- Holds a small camera in the nose of a toy quadcopter; the user tilts it with a fingernail from level to 30° down, and it must stay there under vibration.
- Origin: middle of the tilt axis. x across, y rearward, z up, mm, camera level.
- Bearings: 2.2 holes in walls whose inner faces lie at x ±5.3 and outer faces at ±6.5. They open in halves, so pins can be laid in.
- A rubber ring on each pin, 2 bore and 1 cord, gives the friction.
- Nose opening: 9.4 wide. Table: z −7.1.
- Stop at 30° down: a rib's lower edge at y 0, z 5.2.
- Camera: 6.5 square, 3 deep, with a 5 diameter barrel 0.9 long; it goes in from behind, and a glued cover follows.
- Yearly need: 50,000.

Friction sets the width. At 9 mm, the housing leaves 0.8 mm to each bearing wall, so the 1 mm rings are squeezed by a fifth; it also clears the nose opening by 0.2 mm a side.

The pins are moulded on, 2 mm in diameter and out to 6.9 mm, so they pass right through the bearings. ABS is stiff enough for such short pins. The mould parts through their axis, and the body tapers both ways from there.

The block is 9.7 mm high, with its roof at 4.5 mm, which meets the rib at 30 degrees. A lip at the bottom stands 0.9 mm ahead of the face for the fingernail. Fully down it dips to 3.9 x sin 30 + 5.13 x cos 30 = 6.4 mm below the axis, still 0.7 mm off the table.

The room is 6.9 mm wide for the camera, leaving walls of about 1 mm. The barrel lies in a 5.2 mm hole behind a shallow round recess, which keeps the lens back from knocks.

The model, in CadQuery:

```python
"""Camera housing."""

import cadquery as cq

wall = 1.0
draft = 1
rib_draft = 0.75
camera_width, camera_top, camera_bottom, camera_face = 9, 4.5, -5.2, -3
camera_lip = 0.9
bezel_d = 7.8
bezel_depth = 0.25
barrel_d = 5
camera_back = 3.6
pivot_d = 2
pivot_end = 6.9
module_size = 6.5
module_play = 0.2
module_y = camera_face + bezel_depth + 0.95


def camera_block(y1):
    """The camera's outside from the pivot's plane to y1, with draft away from the pivot's plane."""
    outline = cq.Sketch().rect(camera_width, camera_top - camera_bottom).vertices().fillet(0.4)
    plane = cq.Plane((0, 0, (camera_top + camera_bottom) / 2), (1, 0, 0), (0, y1, 0))
    return cq.Workplane(plane).placeSketch(outline).extrude(abs(y1), taper=draft)


def camera_room(y0, y1):
    side = module_size + 2 * module_play
    return (
        cq.Workplane("XZ", origin=(0, y0, -0.3))
        .rect(side, side + 0.6)
        .extrude(y0 - y1, taper=rib_draft)
    )


housing = camera_block(camera_face - camera_lip).union(camera_block(camera_back))

# The face stands back from the fingernail lip by which it is tilted
housing = housing.cut(
    cq.Workplane("XY", origin=(0, camera_face - 1, camera_bottom + wall))
    .box(2 * camera_width, 2, 2 * camera_width, centered=(True, True, False))
)
housing = housing.cut(
    cq.Workplane("XZ", origin=(0, camera_face + bezel_depth, 0))
    .circle(bezel_d / 2)
    .extrude(bezel_depth)
)

# Pivot pins
pins = (
    cq.Workplane("YZ", origin=(-pivot_end, 0, 0))
    .circle(pivot_d / 2)
    .extrude(2 * pivot_end)
    .faces("<X or >X")
    .edges()
    .chamfer(0.2)
)
housing = housing.union(pins)

housing = housing.cut(camera_room(camera_back, module_y))
housing = housing.cut(
    cq.Workplane("XZ")
    .circle((barrel_d + module_play) / 2)
    .extrude(camera_back + 0.5, both=True)
)

result = housing
```
